Background: in the neck of a toy dog built from a beam kit, two parallel cross axles must be tied together on each side, just under the motor.

Requirements, from the rear axle's centre:
- The second axle lies 16 mm ahead at the same height. Both run across the dog, are 4.7 mm over the tips with 1.8 mm arms, and must not turn in the piece.
- Midway, at 8 mm, other models in the kit need an upright 4.9 mm pin hole with 6.1 mm counterbores, 0.8 mm deep.
- Across the dog there is one 8 mm step of room. The motor's flat face is 4.0 mm above the axles' centres. The nearest beam ahead begins 28 mm from the rear axle.
- Children push the axles in and pull them out by hand, at 10 to 30 N.
- Lifting the dog by its head puts up to 4.5 N on the pair of ties.
- 200,000 a year, used indoors.

Only 4.0 mm of height is free above the axles, so the block is 7.8 mm high and 7.8 mm wide, with rounded ends, 23.8 mm long in all. That leaves 1.5 mm of wall over each axle's tips.

The cross holes keep the axles from turning. They have 0.06 mm of play and grip only on four small lands, 1.2 mm long and 0.03 mm tight, so that a child can still pull the axle out.

ABS holds these sizes well and takes the light load easily. The piece is injection moulded and opens upward and downward, which forms the pin hole; two slides form the cross holes from the sides.

Between the pin hole and each cross hole the plastic would be thick and sink. Narrow pockets, 1 mm wide, go in from the top and the bottom there and leave a web of 1.8 mm.

CAD program (build123d, mm):

```python
"""Double cross block."""

from itertools import pairwise
from build123d import *

PITCH = 8
PLAY = 0.2  # between neighbouring pieces, and of a shaft in its hole
DRAFT = 0.6
BEAM_T = PITCH - PLAY
HOLE_D, SINK_D, SINK = 4.9, 6.1, 0.8
WEB = 1.8
AXLE_D = HOLE_D - PLAY
AXLE_ARM = 1.8
CROSS_PLAY = 0.06  # of an axle's flanks and tips in a cross hole
CROSS_ARM, CROSS_D = AXLE_ARM + CROSS_PLAY, AXLE_D + CROSS_PLAY
LAND_GRIP, LAND_L, LAND_W = 0.03, 1.2, 0.6  # four short, narrow lands grip an axle's tips: it slides under 10 to 30 N
CROSS_POCKET = (1, 5.4)
CROSS_POCKET_X = 3.8


def drafted(outline, height, both=False):
    """An outline raised with draft; with both, to either side of its parting plane."""
    with BuildPart() as body:
        extrude(outline, height, taper=DRAFT)
        if both:
            mirror(about=Plane(outline.faces()[0]))
    return body.part


def turned(profile):
    """A round body about z, from the (radius, z) corners of its section."""
    with BuildPart() as body:
        with BuildSketch(Plane.XZ):
            with BuildLine():
                Polyline(*profile, close=True)
            make_face()
        revolve(axis=Axis.Z)
    return body.part


def cross(arm=CROSS_ARM, across=CROSS_D):
    """The section of the hole for a cross axle, or of the axle."""
    with BuildSketch() as section:
        Rectangle(2 * across, arm)
        Rectangle(arm, 2 * across)
        Circle(across / 2, mode=Mode.INTERSECT)
    return section.sketch


def lands(length, grip):
    """What stays in a cross hole to grip the axle: a low rib, its land, in each of its four tips."""
    with BuildPart() as ribs:
        with PolarLocations(0, 2, angular_range=180):
            Box(PITCH, LAND_W, length)
        Cylinder((AXLE_D - grip) / 2, length, rotation=(0, 0, 45), mode=Mode.SUBTRACT)
    return ribs.part


def cross_hole(land=LAND_L, grip=LAND_GRIP):
    """A cross hole that keys an axle with play, and grips it on the lands at its middle."""
    with BuildPart() as hole:
        extrude(cross(), PITCH, both=True)
        add(lands(land, grip), mode=Mode.SUBTRACT)
    return hole.part


def counterbore():
    """Its mouth lies on z = 0 and it reaches to both sides, so that it cuts any face."""
    floor = SINK_D / 2 - SINK / 10
    return turned([(0, -SINK), (floor, -SINK), (SINK_D / 2, 0), (floor, SINK), (0, SINK)])


def pin_hole(length=BEAM_T):
    """The standard pin hole: a counterbore at each mouth takes a pin's collar or its lips."""
    with BuildPart() as hole:
        Cylinder(HOLE_D / 2, length)
        with Locations((0, 0, length / 2), (0, 0, -length / 2)):
            add(counterbore())
    return hole.part


def strip(corners, width):
    """A round-ended band through the corners."""
    with BuildSketch() as outline:
        for a, b in pairwise(map(Vector, corners)):
            SlotCenterPoint((a + b) / 2, b, width)
    return outline.sketch


holes = "XOX"
eye_r = BEAM_T / 2

half, last = BEAM_T / 2, (len(holes) - 1) * PITCH
eyes = [k * PITCH for k, kind in enumerate(holes) if kind == "X"]
with BuildSketch() as plan:
    add(strip([(0, 0), (last, 0)], BEAM_T))
    with Locations(*((x, 0) for x in eyes)):
        Rectangle(BEAM_T + PITCH / 4, BEAM_T)
with BuildPart() as part:
    add(drafted(plan.sketch, half, both=True))
    with BuildSketch(Plane.XZ):
        with Locations(*((x, 0) for x in eyes)):
            Circle(eye_r)
        end = last + PITCH * (holes[-1] == "O")
        side = [(0, eye_r), (PITCH / 3, eye_r), (PITCH / 2 + PLAY, half), (end, half)]
        Polygon(*((x, -z) for x, z in side), *reversed(side), align=None)
    extrude(amount=PITCH, both=True, mode=Mode.INTERSECT)
    for k, kind in enumerate(holes):
        with Locations((k * PITCH, 0)):
            add(pin_hole() if kind == "O" else cross_hole(), rotation=(90 * (kind == "X"), 0, 0), mode=Mode.SUBTRACT)
    for x in eyes:
        with Locations(*((abs(x - CROSS_POCKET_X), 0, z) for z in (half, -half))):
            Box(*CROSS_POCKET, BEAM_T - WEB, mode=Mode.SUBTRACT)

result = part.part
```
